A servo motor takes its power through a low socket sunk in its side. Please design the insulating body that holds the six pins.

Heights are from the shaft axis; x runs along the slot from its middle.
- Slot in the aluminium frame: 16.3 x 4.5 at the outer face, height 30, narrowing by 1° a side. At height 23 a ledge 0.5 wide at each end shortens it.
- Pins: earth at x = -5.75; three phases at -3.05, -0.35 and 2.35; two 24 V pins at 6.3, 0.9 either side of the centre line.
- Pins are 0.85 thick, and 1.0 where gripped, from height 21.5 to 24. Tips stand at 27. The earth pin is thick up to 25.5 and ends at 28.5.
- Leads are soldered to the pins' inner ends, at 17.5. A guard below reaches height 15.

The phases carry 200 V and 3 A, 10 A in bursts. They need reinforced insulation from the 24 V pins. The joint with the frame must keep out water jets, at up to 105 °C. Make 20,000 a year.

Six pins at two voltages share a slot 4.5 wide, so the plastic has to lengthen the path between them. I mould PBT-GF30 V0 round the pins, which leaves no loose holes.

The body is 16.0 x 4.2. Its head, 1 thick, rests on the slot's ledges; glue there and along both sides seals the port. A 14.9 long neck goes 3.5 down from the pin floor and grips the pins' full thick length.

Above the floor a block 1.5 high surrounds earth and phases. Each phase pin stands in its own well, 1.9 x 2.6, with its tip 1.5 above the rim and 0.8 of wall to the next well. The block stops at x = 4.7, before the 24 V pins. From the last phase they are at least 3.2 away through air and, on the plug's side, about 6 along the surface, up and over the block. IEC 60664-1 does not count all of that: at pollution degree 2 it bridges gaps under 1 mm, and the phase pins stand only 0.5 from the well's wall. The gap between the block's end and the 24 V pins is 1.1 and counts, which gives 4.6 of creepage; reinforced insulation needs 4.0 at 200 V on ordinary PBT. A block that ran on to x = 5 would narrow that gap to 0.8 and leave 3.2, which is 0.8 short.

Below the neck, four fins 0.8 thick and 3 long part the solder joints. The mould parts at the floor of the wells, and the walls taper away from it both ways.

CAD program (CadQuery, mm):

```python
"""Power socket. z = 0 is the pin floor, 24 above the shaft axis; z is up."""

import cadquery as cq

DRAFT = 1
PLASTIC_DRAFT = 0.5
SLOT_L = 16.3
SLOT_W = 4.5
EARTH_PIN_X = -5.75
POWER_FLOOR, POWER_PITCH, POWER_NECK, BARRIER_T, BRAKE_PIN = 24, 2.7, 3.5, 0.8, (6.3, 0.9)
LEDGE = POWER_FLOOR - 1
LEDGE_W = 0.5
PIN_D = 0.85
PIN_SEAT_D = 1
PIN_OUT = 3
PIN_GRIP = 2.5
PIN_TAIL = 6.5
PIN_LEAD = 1.5
POWER_ROW = [(EARTH_PIN_X + k * POWER_PITCH, 0) for k in range(4)]  # earth, U, V, W
POWER_ROW += [(BRAKE_PIN[0], s * BRAKE_PIN[1]) for s in (-1, 1)]  # 24 V: 3.2 of air and 4.6 of creepage from W (IEC 60664-1, reinforced)


def closed(profile, r=0):
    """The solid between an open profile and the radius r."""
    points = [(r, profile[0][1]), *profile, (r, profile[-1][1])]
    return cq.Workplane("XZ").polyline(points).close().revolve(360, (0, 0), (0, 1))


def rounded(length, width):
    return cq.Sketch().rect(length, width).vertices().fillet(0.4)


def pin_outline(lead=0):
    r, seat_r, tip = PIN_D / 2, PIN_SEAT_D / 2, lead + PIN_OUT
    return [(r - 0.15, -PIN_TAIL), (r, 0.3 - PIN_TAIL), (r, -PIN_GRIP - 0.2), (seat_r, -PIN_GRIP),
            (seat_r, lead), (r, lead + 0.2), (r, tip - 0.3), (r - 0.15, tip)]


def make_contact_pin():
    return closed(pin_outline())


def make_leading_pin():
    """Pin 1, earth, stands higher and mates first."""
    return closed(pin_outline(PIN_LEAD))


length, width, phases = SLOT_L - 0.3, SLOT_W - 0.3, POWER_ROW[1:4]
shroud_end = BRAKE_PIN[0] - 1.6  # 1.1 clear of the 24 V pins: a gap under 1 would not count as creepage

head = cq.Workplane("XY").placeSketch(rounded(length, width)).extrude(LEDGE - POWER_FLOOR, taper=DRAFT)
neck = (
    cq.Workplane("XY")
    .placeSketch(rounded(length - 2 * LEDGE_W - 0.1, width))
    .extrude(-POWER_NECK, taper=DRAFT)
)
shroud = (
    cq.Workplane("XY", origin=((shroud_end - length / 2) / 2, 0, 0))
    .placeSketch(rounded(length / 2 + shroud_end, width))
    .extrude(PIN_LEAD, taper=PLASTIC_DRAFT)
)
well = (
    cq.Workplane("XY", origin=(0, 0, PIN_LEAD))
    .placeSketch(rounded(POWER_PITCH - BARRIER_T, width - 2 * BARRIER_T))
    .extrude(-PIN_LEAD, taper=PLASTIC_DRAFT)
)
fins = (
    cq.Workplane("XY", origin=(POWER_PITCH / 2, 0, -POWER_NECK))
    .pushPoints(POWER_ROW[:4])
    .rect(BARRIER_T, width - 0.6)  # between the solder joints
    .extrude(POWER_NECK - PIN_TAIL, taper=PLASTIC_DRAFT)
)

socket = head.union(neck).union(shroud).union(fins)
for x, y in phases:
    socket = socket.cut(well.translate((x, y, 0)))

socket = socket.cut(make_leading_pin().translate((*POWER_ROW[0], 0)))
contact_pin = make_contact_pin()
for x, y in POWER_ROW[1:]:
    socket = socket.cut(contact_pin.translate((x, y, 0)))

result = socket
```
